Two of these, front and rear, surround the foot of a floor robot, carry its rubber safety edge and take knocks of 1,000 N. That makes 600 a year.

Datum: floor under the robot's centre, x outward through the band's own end.

- Base plate behind, z 23 to 29: a square of half-width 291.7 cut by a circle of radius 322.7, corners rounded to 35.7.
- Four lugs, their faces 292 from the centre planes, tapped M4 at (292, ±100) and (±292 in y, x 100), z 41.5.
- Body shell above: lower edge z 54.5, skin at 296.
- Safety edge: 24 mm high, glued on outside between z 28.5 and 52.5, from x 30 round to x 30. Its lead goes inward at y -64, z 41.5.
- End blocks: on both sides at x 0 to 30, each with two M4 screws at x 9, z 34 and 49.
- The other band meets this one at x 0.

Floor steps reach 5 mm.

A knock of 1,000 N midway between the front lugs, 200 mm apart, would bend a band held only there with up to 1,000 x 200 / 4 = 50 N m. In flat bar of 30 x 6 mm that is 278 MPa, too much for 6063-T6. So the band reaches down to z 24, 5 mm below the plate's top, and leans on the plate's edge after 0.3 mm.

The bar is bent to the plate's outline, flats joined by wide arcs, and drilled afterwards so that the holes land on the lugs. It stops 0.5 mm short of the middle, which leaves 1 mm between the two bands.

The glued edge needs a smooth face, so the four M4 lug screws are countersunk. A 5 mm hole lets its lead in. The ends are tapped M4, two holes a side, for the end blocks. The top, at z 54, stays 0.5 mm under the shell.

CAD program (CadQuery, mm):

```python
"""Bumper band."""

import cadquery as cq

UP = (0, 0, 1)
FORE = (1, 0, 0)
BOTH = (1, -1)
CLEAR = {3: 3.4, 4: 4.5, 5: 5.5, 6: 6.6, 8: 9}  # clearance holes, ISO 273 medium
BODY_HALF, BODY_R, BODY_CORNER = 296, 327, 40  # a square whose corners are cut by a circle
SHELL_T = 4
SIDE_Y = BODY_HALF - SHELL_T  # the face that shells and side covers are screwed to
BAND_T, BAND_TOP = 6, 54
BAND_H = 30
BAND_OUT = BAND_T - SHELL_T  # the bright edge outside the shells
SPLIT, BAND_SINK_D = 0.5, 9.2  # half the gap between the bands, countersink for ISO 10642 M4
END_BLOCK_H = 25
BUMPER_Z = BAND_TOP - END_BLOCK_H / 2
END_SCREWS = [(9, BUMPER_Z + s * 7.5) for s in BOTH]
EDGE_LEAD_Y, EDGE_LEAD_HOLE = -64, 5
LUG_AT = 100
LUG_SEATS = [((SIDE_Y, s * LUG_AT, BUMPER_Z), FORE) for s in BOTH] + [((LUG_AT, s * SIDE_Y, BUMPER_Z), (0, s, 0)) for s in BOTH]


def plan(grow, z, height):
    """The base seen from above, grown outward from the shells' skin, as a block that stands on z."""
    base = cq.Workplane("XY", origin=(0, 0, z))
    side = 2 * (BODY_HALF + grow)
    return (
        base.rect(side, side)
        .extrude(height)
        .intersect(base.circle(BODY_R + grow).extrude(height))
        .edges("|Z")
        .fillet(BODY_CORNER + grow)
    )


band = plan(BAND_OUT, BAND_TOP - BAND_H, BAND_H).cut(plan(-SHELL_T, BAND_TOP - BAND_H, BAND_H))
band = band.copyWorkplane(cq.Workplane("YZ", origin=(SPLIT, 0, 0))).split(keepTop=True)

for p, out in LUG_SEATS:
    seat = (cq.Vector(*p) + cq.Vector(*out) * BAND_T).toTuple()
    band = (
        band.copyWorkplane(cq.Workplane(cq.Plane(seat, UP, out)))
        .pushPoints([(0, 0)])
        .cskHole(CLEAR[4], BAND_SINK_D, 90, depth=BAND_T)
    )

edge_lead = (
    cq.Workplane("YZ", origin=(SIDE_Y, 0, 0))
    .pushPoints([(EDGE_LEAD_Y, BUMPER_Z)])
    .circle(EDGE_LEAD_HOLE / 2)
    .extrude(BAND_T)
)
end_screws = cq.Workplane("XZ").pushPoints(END_SCREWS).circle(4 / 2).extrude(SIDE_Y + BAND_T, both=True)
band = band.cut(edge_lead).cut(end_screws)

result = band
```
